- Keeps a strapped-down battery from sliding on a quadcopter's roof in hard turns and knocks.
- Datum: craft centre, y toward the tail, in mm.
- Battery: 205 g, flat underside 34 wide, from y -19 to 56, set 4 to one side. It presses with up to 17 N.
- The roof is flat: 39 wide from y -18 to 21, and 31 wide from y 37 to 68. It has five windows that should stay open.
- Two screw heads, 5.7 across and 1.65 high, stand on the roof at (±14.5, 30), under the battery or its edge.
- A camera mount ends at y -25.5 on the roof, but 44 above the roof it leans back to y -20, 1 ahead of the battery. A tail plate begins at y 72.
- Straps wrap round the roof's edges.
- 2,000 a year; replaced when worn.

Friction and a soft seat are wanted, so the pad is rubber. Self-adhesive sheet sticks straight to the roof, and a steel-rule die cuts outline and windows in one stroke.

The screw heads set the thickness. At 3 mm the battery rides 1.35 mm above them and cannot be dented by steel. The pad steps in to 10.5 mm from the centre line beside each head, which leaves at least 1 mm round it.

Elsewhere the edge lies about 1 mm or more inside the roof's, so the straps bear on the roof and do not peel the rubber. The pad runs from y -23 to 68. That is longer than the battery, which can be moved back by up to 12 mm on the rubber to balance the craft (forward, the leaning camera mount stops it after 1 mm), and it stays clear of the camera mount and the tail plate.

The sheet comes with fine ribs at 1.5 mm pitch, parted by grooves 0.18 mm deep; they run along the craft.

The model, in CadQuery:

```python
"""Grip pad. The sheet comes with its fine ribs, which run along the pad."""

import math

import cadquery as cq

PAD_T = 3
TOP_KITE = [(0, 21, 2.5), (4.5, 27, 3), (0, 43, 1.5)]
TOP_SLOTS = [[(8, -5, 1.6), (12.5, 5, 8), (12.5, 21, 2), (7, 20, 3), (4, 8, 8)], [(8.5, 39, 1.3), (10, 48, 8), (9.5, 62, 1.6), (5.5, 62, 1.6), (5, 48, 8)]]
PAD_OUTLINE = [(15.5, -23, 2), (18.5, -17, 8), (18.5, 21, 3), (10.5, 26.5, 2), (10.5, 33.5, 2), (14.5, 37, 2), (14.5, 68, 2)]
PAD_RIB_PITCH = 1.5
PAD_RIB_H = 0.18
SCORE_W = 0.4


def flipped(corners):
    return [(-x, y, r) for x, y, r in reversed(corners)]


def symmetric(half):
    return half + flipped([corner for corner in half if corner[0]])


def rounded(corners):
    """A closed wire of straight sides through corners (x, y, radius)."""
    wire = cq.Workplane("XY")
    for i, (x, y, r) in enumerate(corners):
        corner = cq.Vector(x, y)
        back = (cq.Vector(*corners[i - 1][:2]) - corner).normalized()
        ahead = (cq.Vector(*corners[(i + 1) % len(corners)][:2]) - corner).normalized()
        half_angle = back.getAngle(ahead) / 2
        setback = r / math.tan(half_angle)
        start = corner + back * setback
        middle = corner + (back + ahead).normalized() * (r / math.sin(half_angle) - r)
        end = corner + ahead * setback
        wire = wire.lineTo(start.x, start.y) if i else wire.moveTo(start.x, start.y)
        wire = wire.threePointArc(middle, end)
    return wire.close()


def top_windows():
    return [rounded(symmetric(TOP_KITE))] + [rounded(slot) for half in TOP_SLOTS for slot in (half, flipped(half))]


PAD_SCORES = [(k + 0.5) * PAD_RIB_PITCH for k in range(-12, 12)]

(_, front, _), (_, rear, _) = PAD_OUTLINE[0], PAD_OUTLINE[-1]
pad = rounded(symmetric(PAD_OUTLINE)).extrude(PAD_T)
for window in top_windows():
    pad = pad.cut(window.extrude(PAD_T))

scores = (
    cq.Workplane("XY", origin=(0, 0, PAD_T))
    .pushPoints([(x, (front + rear) / 2) for x in PAD_SCORES])
    .rect(SCORE_W, rear - front + 2)
    .extrude(-PAD_RIB_H)
)

result = pad.cut(scores)
```
